Each wing of our target airplane hangs on a strut made of flat oval steel tube, 30 x 15 mm outside with a 1 mm wall. I need the end piece that turns this tube into a bolted joint. The same piece goes in both ends of both struts, so 4,000 a year.

Take the bolt's axis as datum. The bolt is M6, square to the strut, and runs along the oval's 30 mm direction. The tube is cut square and starts 20 mm from the datum, centred on the strut's axis. On the other side of the joint is a flat 3 mm steel plate, which lies against your piece.

The strut pulls with 2.2 kN in a 3 g pull-out. It is outdoors all its life.

A flat plate suits the joint: an eye outside and a stem inside the tube, in one laser-cut piece of 3 mm S355 that welds to the steel tube.

The bolt runs along the wide direction of the oval, so the plate stands across the narrow one, where the tube is 13 mm inside. The stem goes 22 mm deep. Its first 16 mm are 20 mm wide and stand in two slots of the tube, which hold the plate in the middle of the wide way. Its last 6 mm are 12.8 mm wide and slide in with 0.2 mm of play, which centres the plate across the narrow way while it is welded.

Outside, the plate is 20 mm wide too. Its shoulders stop on the ends of both slots, which keeps it square, and the eye's distance needs no measuring. Tongue and plate lie side by side, 3 mm from middle to middle, so the pull also bends the part outside the tube: at worst 2,200 x 3 / (20 x 3² / 6) = 220 MPa. With the straight pull, 2,200 / (20 x 3) = 37 MPa, that makes 257 MPa, still under the yield of 355. It is tumbled before welding and painted after.

The slots are there for the weld. A stem 12.8 mm wide all along, in a tube without slots, would cross each 1 mm wall on only 3 mm, or 7 mm with a 2 mm bead on each face. There the pull would give 2,200 / (2 x 7 x 1) = 157 MPa and the bending 2,200 x 3 / (2 x 1 x 7² / 6) = 404 MPa, together 561 MPa and far over the yield. In the slots the plate stands out 2.5 mm from each flat side, which leaves room for a 2 mm bead, and is welded along both faces of each slot: four welds of 16 mm, with 2,200 / (4 x 16 x 1) = 34 MPa from the pull and 2,200 x 3 / (4 x 1 x 16² / 6) = 39 MPa from the bending, together 73 MPa.

This asks something of the tube's designer: at both ends, a slot 3.2 mm wide and 16 mm deep in the middle of each flat side, cut with a square end. The tongue doesn't fit a tube without them.

The part in CadQuery (millimetres):

```python
"""Strut tongue."""

import cadquery as cq

PLATE = 3  # lugs, tabs and fittings
CLEAR = {2: 2.4, 3: 3.4, 4: 4.5, 5: 5.5, 6: 6.6, 8: 9}  # clearance holes, ISO 273
STRUT, STRUT_WALL = (30, 15), 1
TONGUE_OUT, TONGUE_IN, TONGUE_EYE = 20, 22, 10  # eye from the tube's end; depth in the tube; radius
TONGUE_SLOT = 16  # depth of the tube's slots, along which the tongue is welded

inside = STRUT[1] - 2 * STRUT_WALL - 0.2
out = TONGUE_OUT
stop = out + TONGUE_SLOT  # the shoulders stop on the slots' ends

result = (
    cq.Workplane("XY")
    .moveTo(0, -TONGUE_EYE)
    .lineTo(stop, -TONGUE_EYE)
    .lineTo(stop, -inside / 2)
    .lineTo(out + TONGUE_IN, -inside / 2)
    .lineTo(out + TONGUE_IN, inside / 2)
    .lineTo(stop, inside / 2)
    .lineTo(stop, TONGUE_EYE)
    .lineTo(0, TONGUE_EYE)
    .threePointArc((-TONGUE_EYE, 0), (0, -TONGUE_EYE))
    .close()
    .moveTo(0, 0)
    .circle(CLEAR[6] / 2)
    .extrude(PLATE)
)
```
